Two coaxial knobs hang under the right side of a microscope stage, low enough for the forearm to rest on the bench. This is the upper one, which moves the stage fore and aft. Heights z are above the bench, on the knobs' upright axis.

- Drive a steel barrel, 10 mm across, from z = 99 up to 128, knurled from z = 112 to 124.
- Stay below a cover at z = 124.5 that doesn't turn.
- Take the upward push of a 14 mm wave washer, 25 N, at z = 99.
- Under the washer sits a nut 15 mm across its corners, down to z = 94.4. A socket 18 mm outside must reach it with the knob in place.
- The lower knob's grip, 22 mm across, has its top at z = 81 and turns separately.
- Turning takes 40 N mm; the whole travel is about half a turn.
- Indoor use, greased parts, 20,000 a year.

The barrel's knurl is high up and the hand is low down, so the knob is a wide grip with a long neck. It is moulded in ABS and pulled along the axis.

The neck's bore is reamed to 9.92 mm after moulding. It is pressed on the 10 mm barrel, and the knurl bites into it, so no screw is needed. The neck is about 1.5 to 1.7 mm thick. It ends at z = 124.2, 0.3 mm below the cover.

The grip is 25 mm across, from z = 82.5 to 101. At that size 40 N mm takes 40/12.5 = 3.2 N at the rim, and 18 flutes keep the fingers from slipping. It starts 1.5 mm above the lower knob, so the two don't rub.

Inside, the grip is a cup just over 20 mm wide. It hides the nut and washer, yet lets the 18 mm socket in. The cup's 2 mm ceiling at z = 99 is the face that the washer presses on.

CAD program (OpenSCAD, mm):

```openscad
// Y knob.

$fn = 96;
eps = 0.01;

Y_PINION_START = 99;
COVER_Z = 124.5;

Y_BORE_Z = COVER_Z - 0.3;
Y_BORE_D = 9.92;
Y_BORE_DEPTH = 27;

// Corner points of a rounded rim: a flat top meets a side that leans inwards by lean.
function rim(u, v, r, lean, steps = 24) =
    [for (i = [0 : steps])
        let (a = lean + (90 - lean) * i / steps)
        [u - r * tan(45 - lean / 2) + r * cos(a), v - r + r * sin(a)]];

// Grip flutes round a knob; they widen from start.
module flute(d, count, width, start, end, draft = 1) {
    for (i = [0 : count - 1])
        rotate([0, 0, (i + 0.5) * 360 / count])
            translate([d / 2 + width / 5, 0, start - eps])
                cylinder(
                    h = end - start + 2 * eps,
                    r1 = width / 2 - eps * tan(draft),
                    r2 = width / 2 + (end - start + eps) * tan(draft)
                );
}

module y_knob_moulding() {
    difference() {
        rotate_extrude()
            polygon(concat(
                [[12.5, 82.5]],
                rim(12.3, 101, 0.8, atan((12.5 - 12.3) / (101 - 82.5))),
                [
                    [6.7, 101],
                    [6.45, COVER_Z - 0.3],
                    [4.5, COVER_Z - 0.3],
                    [4.8, Y_PINION_START],
                    [10, Y_PINION_START],
                    [10.2, 82.5]
                ]
            ));
        flute(25, 18, 1.8, 82.5, 101, 0.6);
    }
}

difference() {
    y_knob_moulding();
    // reamed bore
    translate([0, 0, Y_BORE_Z - Y_BORE_DEPTH])
        cylinder(h = Y_BORE_DEPTH + 1, d = Y_BORE_D);
}
```
